Radio aerials on a robot's deck need lifting clear of two steel motor cases behind them, which rise 268 mm above the deck. With the aerial's axis as centre and the deck as zero height, its lead comes up through the deck at the centre and must run straight to the aerial's M12 foot. Two M5 screws hold the stand to the deck, 47 and 58 mm to one side. Side plates, 3 mm thick, will be welded along both edges, 50 mm apart. A hatch that must still open begins 44 mm from the centre, square to the line of the screws. The aerial weighs 70 g; driving shakes it. Twenty stands are made a year.

The aerial's foot has to sit just above the motors, so the top face is at 270 mm. The space below it must stay open for the lead. That suggests a Z: a foot under the screws, an upright 30 mm beside the axis, and a shelf that reaches over the hole in the deck.

I cut it from 3 mm S355 sheet and bend it twice, with inside radii of 4.5 mm. This steel welds readily to the side plates, which give the upright its stiffness. Two windows, 32 mm wide, can therefore be cut from it; they leave legs of 9 mm and take off about 135 g. The shelf has a 13 mm hole for the aerial, and the foot two of 5.5 mm.

CAD program (build123d, mm):

```python
"""Aerial stand. The origin lies where the aerial's axis meets the deck; y is up, and the screws lie toward -x."""

from build123d import *

STAND_H = 270
STAND_W = 50
STAND_T = 3
CLEAR = {3: 3.4, 4: 4.5, 5: 5.5, 6: 6.6, 8: 9, 10: 11, 12: 13}
DOWN = (Align.CENTER, Align.CENTER, Align.MAX)
CUT = Mode.SUBTRACT


def facing(at, out, x=None):
    return Plane(at, x_dir=x, z_dir=out).location


def outline(points, radius=0):
    with BuildSketch() as shape:
        Polygon(*points, align=None)
        if radius:
            fillet(shape.vertices(), radius)
    return shape.sketch


def panel(x0, x1, y0, y1, radius=0):
    return outline([(x0, y0), (x1, y0), (x1, y1), (x0, y1)], radius)


def drilled(places, d, depth):
    with Locations(*places):
        Cylinder(d / 2, depth, align=DOWN, mode=CUT)


def bent_section(path, thickness):
    """The edge of a bent sheet whose middle runs through path; inside radii are one and a half thicknesses."""
    points = [Vector(p) for p in path]
    ways = [(b - a).normalized() for a, b in zip(points, points[1:])]
    normals = [Vector(-w.Y, w.X) for w in ways]
    mitres = [normals[0], *((a + b) / (1 + a.dot(b)) for a, b in zip(normals, normals[1:])), normals[-1]]
    sides = {s: [p + m * s * thickness / 2 for p, m in zip(points, mitres)] for s in (1, -1)}
    with BuildSketch() as edge:
        Polygon(*sides[-1], *sides[1][::-1], align=None)
        for k in range(1, len(points) - 1):
            for s in (1, -1):
                inside = s * ways[k - 1].cross(ways[k]).Z > 0
                fillet(edge.vertices().sort_by_distance(sides[s][k])[0], thickness * (1.5 if inside else 2.5))
    return edge.sketch


STAND_PATH = [(-67, STAND_T / 2), (-30, STAND_T / 2), (-30, STAND_H - STAND_T / 2), (20, STAND_H - STAND_T / 2)]
STAND_SCREWS = [(-47, 0), (-58, 0)]

with BuildPart() as stand:
    extrude(bent_section(STAND_PATH, STAND_T), STAND_W / 2, both=True)
    for low, high in ((50, 185), (200, STAND_H - 22)):  # windows between two slim legs
        extrude(Plane.YZ.offset(STAND_PATH[1][0]) * panel(low, high, -16, 16, 5), STAND_T, both=True, mode=CUT)
    drilled([facing((x, STAND_T, z), (0, 1, 0)) for x, z in STAND_SCREWS], CLEAR[5], STAND_T)
    drilled([facing((0, STAND_H, 0), (0, 1, 0))], CLEAR[12], STAND_T)

result = stand.part
```
